An LED inside the dosing head of a microplate dispenser shows that the reagent is under pressure, and a small window must lead its light out to the user. The head's front wall is 2.5 mm thick and has a 3.2 mm hole whose axis lies 6 mm above the wall's lower edge; the LED's circuit board begins 3 mm behind the wall's outer face, partly in line with the hole, and must not be touched. No load acts on the window, but it is splashed with water and detergent and wiped with 70% ethanol, and each of the 300 machines built in a year takes one.

Light has to pass a 2.5 mm wall and reach the user. I turn the lens from clear acrylic bar and polish it, which at 300 a year needs no mould.

The stem is 3.14 mm thick and 2.8 mm long. It reaches right through the wall and ends 0.2 mm short of the board. In the 3.2 mm hole it has 0.03 mm all round, which leaves room for glue. I do not press it in, because alcohol can craze acrylic that is under stress. Turning and polishing leave stress too, so the finished lens is annealed at 80 °C for four hours and cooled slowly before it is glued in.

Outside, a head 6 mm wide and 2 mm high covers the hole and its glue. It stays 3 mm above the wall's lower edge. Its rim is rounded to 1.4 mm, so that a cloth does not catch on it.

The part in CadQuery (millimetres):

```python
"""Lamp lens."""

import cadquery as cq

lens = cq.Workplane("XY").circle(3).extrude(2).faces(">Z").edges().fillet(1.4)
stem = cq.Workplane("XY").circle(1.57).extrude(-2.8)

result = lens.union(stem)
```
